In a torch lifter, one plate closes the guide space at the top, holds the upper ends of both guide shafts and carries the ball screw, which pulls or pushes with up to 1.8 kN. From the screw's axis, the 16 mm shafts stand 41 mm to each side and take M6 screws in their ends, the back plate's face is 58 mm behind with a slot 1 mm deep and two M5 screws at 45 mm to each side, and the sheet covers lie 60 mm to each side and 58 mm in front. The lower cover takes an M4 screw in each side, 30 mm ahead of the axis and 5 mm above the plate's underside; the upper one takes an M4 screw in the middle of the front, 5 mm below the plate's top. The screw runs in two 6201 bearings (32 mm outside, 10 mm wide), the upper one standing 3 mm proud to centre a 60 mm square motor bridge, whose four M5 screws lie on a 70 mm circle and reach 10 mm in; a motor cable must pass too, and we make 240 a year.

Everything that must line up meets in this plate, so the bearing bore and shaft seats are milled into one piece of 6061, 22 mm thick. The bearing seat is 17 mm deep, which leaves the upper bearing 3 mm proud. Below it a 5 mm lip with a 26 mm hole carries the screw when it lifts: 1.8 kN on a ring of 273 mm² is under 7 MPa. A push the other way goes into the bridge and its four screws.

The shafts enter 4 mm deep seats from below and are drawn up by screws from above, whose heads clear the bridge. The motor's M5 threads are blind.

The plate is 120 mm wide, fills the covers and reaches 1 mm into the back plate's slot. Its edges are tapped for back plate and covers. A 14 mm hole behind the bearings passes the cable.

The model, in CadQuery:

```python
"""Lifter top. The origin is on the ball screw's axis at the lifter's underside, 371 mm below this plate; x points to the front, z up."""

import math
import cadquery as cq

WAYS = {"+X": (1, 0, 0), "-X": (-1, 0, 0), "+Y": (0, 1, 0), "-Y": (0, -1, 0), "+Z": (0, 0, 1), "-Z": (0, 0, -1)}


def at(x=0, y=0, z=0, up="+Z"):
    """A place whose z axis points `up`."""
    return cq.Location(cq.Plane((x, y, z), WAYS["+Y" if up[1] == "X" else "+X"], WAYS[up]))


PITCH = {4: 0.7, 5: 0.8}
CLEARANCE = {6: 6.6}
LEAD_IN = 0.5
LIFTER_X, LIFTER_Y, BACK_T, LIFTER_COVER_T = 58, 60, 12, 1.5
REBATE = 1
FRAME_R = 3
TOP_ZS = (371, 393)
FRAME_SCREWS = [at(5.5 - LIFTER_X - BACK_T, y, sum(TOP_ZS) / 2, "-X") for y in (-45, 45)]
LIFTER_COVER_SCREWS = [at(30, s * (LIFTER_Y + LIFTER_COVER_T), TOP_ZS[0] + 5, "+Y" if s > 0 else "-Y") for s in (-1, 1)]
MOTOR_COVER_SCREW = [at(LIFTER_X + LIFTER_COVER_T, 0, TOP_ZS[1] - 5, "+X")]
SHAFT_D, SHAFT_YS, SHAFT_SEAT = 16, (-41, 41), 4
SHAFTS = [(0, y) for y in SHAFT_YS]
SCREW_BEARING, SCREW_LIP, BEARING_PROUD = (12, 32, 10), 26, 3  # 6201; the upper one pilots the bridge
BRIDGE_ZS = (TOP_ZS[1], 455)
LIFT_MOTOR_SCREWS = [
    at(35 * math.cos(math.radians(a)), 35 * math.sin(math.radians(a)), BRIDGE_ZS[1] + 8) for a in (45, 135, 225, 315)
]
LIFTER_DUCT, LIFTER_DUCT_D = (-40, -19), 14


def tapped(body, d, length, places):
    """Tapped holes at the thread's outside diameter. A blind one goes on as a drilled hole with its point.

    Each place is the middle of the face that bears on the work, with z toward the head."""
    r, pitch = d / 2, PITCH[d]
    thread = length + math.ceil(1.5 * pitch)
    drilled, core = thread + math.ceil(2 * pitch), r - pitch / 2
    tool = (
        cq.Workplane("XZ")
        .polyline([(0, 0), (0, -drilled - 0.6 * core), (core, -drilled), (core, -thread), (r, -thread), (r, 0)])
        .close()
        .revolve(360, (0, 0), (0, 1))
        .val()
    )
    for place in places:
        body = body.cut(cq.Workplane(obj=tool.moved(place)))
    return body


underside = cq.Workplane("XY", origin=(0, 0, TOP_ZS[0]))
top = cq.Workplane("XY", origin=(0, 0, TOP_ZS[1]))

# Stands in a rebate of the back plate; the cover is screwed to its sides.
plate = (
    cq.Workplane("XY", origin=(-REBATE / 2, 0, TOP_ZS[0]))
    .box(2 * LIFTER_X + REBATE, 2 * LIFTER_Y, TOP_ZS[1] - TOP_ZS[0], centered=(True, True, False))
    .edges("|Z")
    .fillet(FRAME_R)
)

# Flat-bottomed seats with a lead-in
plate = (
    plate.copyWorkplane(top)
    .circle(SCREW_BEARING[1] / 2)
    .cutBlind(-(2 * SCREW_BEARING[2] - BEARING_PROUD))
    .faces(">Z")
    .edges(cq.selectors.RadiusNthSelector(-1))
    .chamfer(LEAD_IN)
)
plate = (
    plate.copyWorkplane(underside)
    .pushPoints(SHAFTS)
    .circle(SHAFT_D / 2)
    .cutBlind(SHAFT_SEAT)
    .faces("<Z")
    .edges(cq.selectors.RadiusNthSelector(-1))
    .chamfer(LEAD_IN)
)

plate = plate.copyWorkplane(top).hole(SCREW_LIP)
plate = plate.copyWorkplane(top).pushPoints(SHAFTS).hole(CLEARANCE[6])
plate = plate.copyWorkplane(top).pushPoints([LIFTER_DUCT]).hole(LIFTER_DUCT_D)

plate = tapped(plate, 5, 16, FRAME_SCREWS)
plate = tapped(plate, 4, 8, LIFTER_COVER_SCREWS)
plate = tapped(plate, 5, 80, LIFT_MOTOR_SCREWS)
plate = tapped(plate, 4, 8, MOTOR_COVER_SCREW)

result = plate
```
